Design the rear arc of the glossy rim round a floor-cleaning robot, 200,000 a year. Measured from the robot's centre at floor level, with the rear at +y, it continues a front arc of 115 mm outer radius and ends at 11 mm gaps at (±110, −4), slanted 20°. It stands on the chassis edge at z = 14 mm and surrounds a cover of 106 mm radius, whose top edge is bevelled at 45° from z = 53.5 up to a radius of 102.5 mm at z = 57. At the rear, the cover has an opening 24 mm wide, centred on x = 0, for the notch and the catch. The cover's lugs have 2.6 mm holes at radius 109.6 mm, at 20, 62, 118 and 160°, with top faces at z = 46.6.

About 1.1 L/s of fan exhaust leaves through it from a duct spanning x = −23 to 20 and z = 8 to 26. A finger must reach the lid's rear edge at y = 103.6, z = 55. The lid's springy tongue, 16 mm wide, needs a catch at y = 102.3 with its underside at z = 42.

The rim is seen and knocked against furniture, so it is an ABS moulding from a polished cavity. Its outer wall is 1.6 mm thick under a crown that slopes down outward, and end walls close it at the gaps. Four bosses meet the cover's lugs, so the screws go in from below and stay hidden.

The finger notch is a 20 mm wide pocket with its floor at z = 46.5. The outer wall continues behind it as a sill at z = 53, so the notch doesn't cut the rim through. The floor reaches under the lid and ends in the catch, with a 30° lead-in that bends the tongue as the lid shuts.

Nine slots of 2.6 × 8.5 mm give 186 mm², so the exhaust leaves at 1.1 L/s / 186 mm² = 5.9 m/s. One side core forms them all. The slots lie in a relief 68 mm wide.

The model, in CadQuery:

```python
"""Rear rim."""

import cadquery as cq
from math import hypot, radians, tan

WALL = 1.6
THIN = 1.2
DRAFT, FINE_DRAFT = 1, 0.6
LEAD_IN = 0.3
BOSS = 5
PILOT = 1.84
RADIUS = 115
SEAM = 14
DECK = 57
DECK_R, SHELL_R = 102.5, 106
SKIRT = 45  # lower edge of the cover
RIM_INNER_R, RIM_CREST, RIM_SHOULDER = 105.3, 56, 53.8  # heights
GAP, GAP_AT, GAP_SLANT = 11, (110, -4), 20
RELIEF_WIDTH, RELIEF_R, RIM_BLEND = 68, 111.8, 0.6
NOTCH_WIDTH, NOTCH_SILL = 20, 53  # height
NOTCH_FLOOR, NOTCH_EDGE, NOTCH_LEAD_IN = 46.5, 102.3, 1.2
RIM_BOSS_R = 109.6
REAR_RIM_ANGLES = (20, 62, 118, 160)
VENT_COUNT, VENT_PITCH, VENT, VENT_Z = 9, 4.6, (2.6, 8.5), 21
TONGUE_WIDTH = 16
CATCH_Z = 42


def level(z):
    return cq.Workplane("XY", origin=(0, 0, z))


def lean(height, angle=FINE_DRAFT):
    return height * tan(radians(angle))


def turned(*corners):
    """Revolves the (r, z) corners about z."""
    return cq.Workplane("XZ").polyline(corners).close().revolve(360, (0, 0, 0), (0, 1, 0))


def peg(d, root, tip):
    """A drafted round boss or core that is d across at its tip."""
    return turned((0, root), (d / 2 + lean(abs(tip - root)), root), (d / 2, tip), (0, tip))


def pilot(d, mouth, end):
    """A drafted hole for a tapping screw, with a lead-in."""
    inward = LEAD_IN if end > mouth else -LEAD_IN
    return turned((0, mouth), (d / 2 + LEAD_IN, mouth), (d / 2, mouth + inward), (d / 2 - lean(abs(end - mouth)), end), (0, end))


def gaps(grow=0):
    """The two slanted gaps between the rims."""
    right, left = (
        level(DECK)
        .rect(30, GAP + 2 * grow)
        .extrude(-DECK, taper=FINE_DRAFT)
        .rotate((0, 0, 0), (0, 0, 1), side * GAP_SLANT)
        .translate((side * GAP_AT[0], GAP_AT[1], 0))
        for side in (1, -1)
    )
    return right.union(left)


def relief(grow=0):
    r = RELIEF_R - grow
    return (
        level(DECK)
        .center(0, RADIUS)
        .rect(RELIEF_WIDTH + 2 * grow, 30)
        .extrude(-DECK, taper=FINE_DRAFT)
        .cut(turned((0, DECK), (r, DECK), (r + lean(DECK), 0), (0, 0)))
    )


def rear_arc():
    """The rear arc: a sloping crown, an outer wall and an end wall at each gap."""
    flare, eave = lean(RIM_SHOULDER - SEAM), RIM_CREST - WALL
    inner = SHELL_R + 0.25
    ring = (
        turned((RIM_INNER_R, eave), (inner, eave), (inner + flare, SEAM), (RADIUS, SEAM), (RADIUS - flare, RIM_SHOULDER), (RIM_INNER_R, RIM_CREST))
        .edges(">Z")
        .fillet(0.8)
        .edges()
        .filter(lambda edge: abs(edge.Center().z - RIM_SHOULDER) < 0.01)
        .fillet(1.5)
    )

    notch_walls = (
        level(DECK)
        .center(0, RADIUS)
        .rect(NOTCH_WIDTH + 2 * WALL, 30)
        .extrude(SKIRT - DECK, taper=FINE_DRAFT)
    )
    hollow = (
        turned((DECK_R, SEAM), (RADIUS - WALL, SEAM), (RADIUS - WALL - flare, RIM_SHOULDER - 1.3), (inner, eave), (DECK_R, eave))
        .cut(gaps(WALL))
        .cut(relief(WALL))
        .cut(notch_walls)
    )
    ring = ring.cut(hollow).cut(gaps()).cut(relief())
    arc = cq.Workplane(obj=ring.solids(">Y").val())

    # Blends on the outer corners at the gaps and the relief
    return (
        arc.edges()
        .filter(lambda edge: edge.BoundingBox().zlen > 30 and hypot(edge.Center().x, edge.Center().y) > RADIUS - 1)
        .fillet(RIM_BLEND)
    )


def add_rim_bosses(body, angles):
    height = RIM_SHOULDER - SKIRT - WALL - 1.1
    length = RADIUS - WALL - RIM_BOSS_R + 0.2
    web = (
        level(RIM_SHOULDER - 0.1)
        .center(RIM_BOSS_R + length / 2, 0)
        .rect(length + 2 * lean(height), 1 + 2 * lean(height))
        .extrude(-height, taper=FINE_DRAFT)
    )
    boss = web.union(peg(BOSS - 0.4, RIM_SHOULDER + 0.3, SKIRT + WALL).translate((RIM_BOSS_R, 0, 0)))
    hole = pilot(PILOT, SKIRT + WALL, RIM_SHOULDER - 0.1).translate((RIM_BOSS_R, 0, 0))
    for angle in angles:
        body = body.union(boss.rotate((0, 0, 0), (0, 0, 1), angle))
        body = body.cut(hole.rotate((0, 0, 0), (0, 0, 1), angle))
    return body


def vent_slots(reach):
    """The exhaust slots, from inside the rear rim outward."""
    return (
        cq.Workplane("XZ", origin=(0, RELIEF_R - 4.5, VENT_Z))
        .rarray(VENT_PITCH, 1, VENT_COUNT, 1)
        .slot2D(VENT[1], VENT[0], 90)
        .extrude(-reach)
    )


def cut_finger_notch(body):
    """A pocket in the rim's crown; the outer wall runs on behind it as a sill."""
    plan = level(DECK).center(0, RADIUS).rect(NOTCH_WIDTH, 2 * (RADIUS - NOTCH_EDGE + 2))
    opening = plan.extrude(NOTCH_SILL - DECK, taper=DRAFT)

    outer_r, depth = RELIEF_R - THIN, DECK - NOTCH_FLOOR
    pocket = (
        level(DECK)
        .center(0, RADIUS)
        .rect(NOTCH_WIDTH, 2 * (RADIUS - NOTCH_EDGE + 2))
        .extrude(-depth, taper=DRAFT)
        .intersect(turned((0, DECK), (outer_r, DECK), (outer_r - lean(depth, DRAFT), NOTCH_FLOOR), (0, NOTCH_FLOOR)))
    )

    front = NOTCH_EDGE - 0.3
    lead_in = (  # of 30 degrees, for the lid's tongue
        cq.Workplane("YZ")
        .polyline([
            (front, NOTCH_FLOOR - (NOTCH_LEAD_IN + 0.3) / tan(radians(30))),
            (NOTCH_EDGE + NOTCH_LEAD_IN, NOTCH_FLOOR),
            (front, NOTCH_FLOOR),
        ])
        .close()
        .extrude(TONGUE_WIDTH / 2 + 1, both=True)
    )
    return body.cut(opening).cut(pocket).cut(lead_in)


rim = add_rim_bosses(rear_arc(), REAR_RIM_ANGLES)

# The notch's floor reaches under the lid, and a lip below its edge is the catch
notch_block = (
    level(DECK)
    .center(0, NOTCH_EDGE - lean(DECK - SKIRT) + 6 / 2)
    .rect(NOTCH_WIDTH + 2 * WALL, 6)
    .extrude(SKIRT - DECK, taper=FINE_DRAFT)
    .intersect(cq.Workplane("XY").box(2 * RADIUS, 2 * RADIUS, RIM_CREST - WALL, centered=(True, True, False)))
)
catch = (
    level(SKIRT)
    .center(0, NOTCH_EDGE + WALL / 2)
    .rect(NOTCH_WIDTH, WALL)
    .extrude(CATCH_Z - SKIRT, taper=FINE_DRAFT)
)
rim = rim.union(notch_block).union(catch)
rim = cut_finger_notch(rim)
rim = rim.cut(vent_slots(10))

result = rim
```
